- Front half of a robot's body cover. Datum: mast axis at floor level; y rearward, z up, mm.
- A rear cover meets it at y 0. Shared half-widths: 159 from z 272 to 702, 104 at 746, 59 at 872, 56 at 1,015.
- The base ends at z 270. A 50 mast leaves through the top.
- M4 screws enter from both sides at y −15, z 315, 635 and 975.
- Inside: a computer, 220 wide, z 348 to 472, reaching y −81; leads reach y −90, and y −107 at the floor rangers.
- A depth camera at x −50, z 678 needs a view of 84 × 18; a sonar at x 17 needs 18 across. They reach y −93 and −94.
- Two floor rangers look 42° down and 19° outward, each through an opening of 36 × 22 at x ±95, z 520, turned 20° as seen from ahead. A flat acrylic strip that passes infrared, 286 × 50 × 2, is glued over both openings.
- Touched by hands; no structural load. Indoors.
- 40 a year; little money for tools.

A cover 743 mm tall, made forty times a year, suits one vacuum-forming mould. The ABS starts as 5 mm sheet and is taken as 3 mm after stretching. Openings are routed and drilled afterwards.

The form leaves the mould along y, so the side walls have 3° of draft and the outer edges are generally rounded by 8 mm. The round belly reaches 183 mm ahead of the mast and clears the computer and its leads.

Above it a band leans inward by 21 mm over 52 mm, so it faces about 22° downward. The rangers' beams, 42° down, then pass closer to square than through an upright wall.

Camera and sonar look out through a recess 20 mm deep with tapered walls. Its floor lies 1 to 2 mm ahead of them, so the openings can be small without cutting the view.

The shell stops 0.5 mm short of the joint plane. The mast hole is 52 mm, and the screw holes are 5 mm for M4, which absorbs forming errors.

The part in CadQuery (millimetres):

```python
"""Front shell."""

import math
import cadquery as cq

DRAFT, WALL, APRON = 3, 3, 15  # the apron is trimmed off after forming
LEAN = math.tan(math.radians(DRAFT))
BODY_HALF, BODY_EDGE, BODY_Z0, BODY_SEAM = 159, 8, 272, 1
BELLY_Y, BAND_Y, CHEST_Y = -34, -97, -118
BAND_Z0, BAND_Z1, CHEST_Z, BREAST_Z, NECK_Z = 494, 546, 690, 771, 1015
BREAST_Y, NECK_Y, MAST_HOLE = 58, 50, 52
SHOULDER = [(BODY_HALF, 702, 22), (104, 746, 90), (59, 872, 300), (56, NECK_Z, 12)]  # half width, height, radius
SLOPE_WALL = 1.12  # wall allowance in a level section where band and belly meet; their slope of 22° alone gives 1.08
RECESS_X, RECESS_Y, RECESS_MOUTH, RECESS_FLOOR = -31, -98, (144, 655, 693), (136, 664, 692)  # width, from, to
RECESS_EDGE, SENSOR_Z = 6, 678
DEPTH_CAMERA_X, DEPTH_WINDOW, SONAR_X, SONAR_WINDOW, WINDOW_R = -50, (84, 18), 17, 18, 4
RANGER_X = 95
RANGER_WINDOW = (36, 22)
RANGER_SPLAY = 20
SHELL_SCREW_Y, SHELL_SCREW_Z, NECK_SCREW_Z, SHELL_HOLE = 15, (315, 635), 975, 5


def polar(r, angle):
    return r * math.cos(math.radians(angle)), r * math.sin(math.radians(angle))


def both_sides(corners):
    """The right half of an outline, followed by its mirror image."""
    return [*corners, *[(-u, *rest) for u, *rest in corners[::-1]]]


def outline(plane, corners):
    """A face through corners (u, v) or (u, v, radius)."""
    points = [cq.Vector(*c[:2]) for c in corners]
    face = cq.Face.makeFromWires(cq.Wire.makePolygon(points, close=True))
    for point, (_, _, *radius) in zip(points, corners):
        if any(radius):
            corner = min(face.Vertices(), key=lambda v: (v.Center() - point).Length)
            face = face.fillet2D(radius[0], [corner])
    return face.moved(plane.location)


def inset(corners, by):
    """An open run of corners, moved to its left."""
    points = [cq.Vector(*c[:2]) for c in corners]
    along = [(b - a).normalized() for a, b in zip(points, points[1:])]
    normals = [cq.Vector(-d.y, d.x) for d in along]
    moved = [
        p + (m + n) * (by / (1 + m.dot(n)))
        for p, m, n in zip(points, [normals[0], *normals], [*normals, normals[-1]])
    ]
    return [(p.x, p.y, *c[2:]) for p, c in zip(moved, corners)]


def loft(*wires):
    return cq.Solid.makeLoft(list(wires), True)


def side_x(depth, wall=0):
    """Half the body's width, so far from the seam."""
    return BODY_HALF - wall / math.cos(math.radians(DRAFT)) - depth * LEAN


def silhouette(depth, wall, z0):
    knee, hollow, throat, top = SHOULDER
    run = [
        (BODY_HALF, z0),
        (*knee[:2], knee[2] - wall),
        (*hollow[:2], hollow[2] + wall),
        (*throat[:2], throat[2] + wall),
        (*top[:2], top[2] - wall),
    ]
    corners = inset(both_sides(run), BODY_HALF - side_x(depth, wall))
    return outline(cq.Plane.named("XZ", (0, -depth, 0)), corners).outerWire()


def torso(depth, wall, z0):
    """Chest, breast, shoulders and neck of one shell, facing -Y."""
    run = inset([(depth, z0), (depth, CHEST_Z, 16 - wall), (BREAST_Y, BREAST_Z, 12 + wall), (NECK_Y, NECK_Z + 20)], wall)
    reach = BODY_HALF + 10
    flank = outline(
        cq.Plane.named("YZ", (-reach, 0, 0)),
        [(-d, *rest) for d, *rest in run] + [(APRON + 5, NECK_Z + 20), (APRON + 5, z0)],
    )

    def on_face(e):
        a, b, middle = e.startPoint(), e.endPoint(), e.Center()
        return (
            max(a.y, b.y) < 0
            and max(a.z, b.z) > z0 + 1
            and (abs(middle.x) > 1 or middle.z > NECK_Z - 15)
        )

    return (
        cq.Workplane(obj=loft(silhouette(-APRON, wall, z0), silhouette(depth + 10, wall, z0)))
        .intersect(cq.Workplane(obj=cq.Solid.extrudeLinear(flank, cq.Vector(2 * reach, 0, 0))))
        .edges()
        .filter(on_face)
        .fillet(BODY_EDGE - wall)
    )


def plan(z, wall, front):
    """A level section: the flat sides at the seam, closed by the edges of the front."""
    seam, start = (cq.Vector(side_x(-y, wall), y) for y in (APRON, BELLY_Y + (SLOPE_WALL - 1) * wall))
    path = front(cq.Workplane("XY", origin=(0, 0, z)).moveTo(start.x, start.y), start)
    return path.lineTo(-seam.x, seam.y).lineTo(seam.x, seam.y).close().val()


def flat_front(y, wall):
    def draw(path, start):
        corner = cq.Vector(side_x(-y, wall), y)
        reach = (BODY_EDGE - wall) * math.tan(math.radians(45 - DRAFT / 2))
        a, b = corner + (start - corner).normalized() * reach, corner - cq.Vector(reach, 0)
        return (
            path.lineTo(a.x, a.y)
            .tangentArcPoint((b.x, b.y), relative=False)
            .lineTo(-b.x, b.y)
            .tangentArcPoint((-a.x, a.y), relative=False)
            .lineTo(-start.x, start.y)
        )

    return draw


def round_front(path, start):
    centre_y, r = start.y + start.x * LEAN, start.x / math.cos(math.radians(DRAFT))
    turns = [DRAFT, 26, 31, 149, 154, 180 - DRAFT]

    def at(angle):
        x, y = polar(r, -angle)
        return x, centre_y + y

    for a, b in zip(turns, turns[1:]):
        path = path.threePointArc(at((a + b) / 2), at(b))
    return path


def recess(wall):
    (wide, low, high), (narrow, sill, lintel), depth = RECESS_MOUTH, RECESS_FLOOR, RECESS_Y - CHEST_Y

    def grown(a, b, t, way):
        return a + (b - a) * t + way * wall * math.hypot(1, (b - a) / depth)

    sections = []
    for y in (CHEST_Y - 4, RECESS_Y + wall):
        t = (y - CHEST_Y) / depth
        z0, z1 = grown(low, sill, t, -1), grown(high, lintel, t, 1)
        half, r = grown(wide / 2, narrow / 2, t, 1), 5 + wall
        x0, x1 = RECESS_X - half, RECESS_X + half
        corners = [(x0, z0, r), (x1, z0, r), (x1, z1, r), (x0, z1, r)]
        sections.append(outline(cq.Plane.named("XZ", (0, y, 0)), corners).outerWire())
    return cq.Workplane(obj=loft(*sections))


def front_form(wall):
    top = plan(BAND_Z1, wall, flat_front(CHEST_Y + wall, wall))
    band = plan(BAND_Z0, wall, flat_front(BAND_Y + SLOPE_WALL * wall, wall))
    foot, chest, pocket = plan(BODY_Z0, wall, round_front), torso(-CHEST_Y, wall, BAND_Z1), recess(wall)

    def on(solid, edge):
        middle = cq.Vertex.makeVertex(*edge.positionAt(0.5).toTuple())
        return min(face.distance(middle) for face in solid.faces().vals()) < 1e-3

    return (
        chest.cut(pocket)
        .edges()
        .filter(lambda e: on(pocket, e) and on(chest, e))
        .fillet(RECESS_EDGE - wall)
        .union(cq.Workplane(obj=loft(top, band)))
        .union(cq.Workplane(obj=loft(band, foot)))
        .union(cq.Workplane(obj=cq.Solid.extrudeLinear(foot, [], cq.Vector(0, 0, -APRON))))
    )


def side_seat(side, y, z):
    """Where a screw meets the side of the body or of the neck; its Z points outward."""
    (x0, z0, _), (x1, z1, _) = SHOULDER[2:]
    taper = math.atan2(x0 - x1, z1 - z0) if z > z0 else 0
    x = x0 - (z - z0) * math.tan(taper) if z > z0 else BODY_HALF
    return cq.Plane(
        origin=(side * (x - abs(y) * LEAN / math.cos(taper)), y, z),
        normal=(side * math.cos(taper), math.copysign(LEAN, y), math.sin(taper)),
    )


def window(workplane, size, length):
    return workplane.rect(*size).extrude(length).edges("|Y").fillet(WINDOW_R)


front = front_form(0).cut(front_form(WALL))
front = front.intersect(
    cq.Workplane("XY", origin=(0, -BODY_SEAM / 2 - 200, BODY_Z0))
    .box(2 * BODY_HALF + 10, 200, NECK_Z, centered=(True, False, False))
)
front = front.cut(cq.Workplane("XY", origin=(0, 0, NECK_Z + 1)).circle(MAST_HOLE / 2).extrude(-4 * WALL))
for side in (1, -1):
    for z in (*SHELL_SCREW_Z, NECK_SCREW_Z):
        seat = cq.Workplane(side_seat(side, -SHELL_SCREW_Y, z)).workplane(offset=1)
        front = front.cut(seat.circle(SHELL_HOLE / 2).extrude(-2 * WALL))

front = front.cut(
    window(cq.Workplane("XZ", origin=(DEPTH_CAMERA_X, RECESS_Y - 1, SENSOR_Z)), DEPTH_WINDOW, -2 * WALL)
)
front = front.cut(
    cq.Workplane("XZ", origin=(SONAR_X, RECESS_Y - 1, SENSOR_Z)).circle(SONAR_WINDOW / 2).extrude(-2 * WALL)
)
for side in (1, -1):
    ranger = cq.Workplane("XZ", origin=(side * RANGER_X, CHEST_Y, (BAND_Z0 + BAND_Z1) / 2))
    ranger = ranger.transformed(rotate=(0, 0, side * RANGER_SPLAY))
    front = front.cut(window(ranger, RANGER_WINDOW, CHEST_Y - BAND_Y))

result = front
```
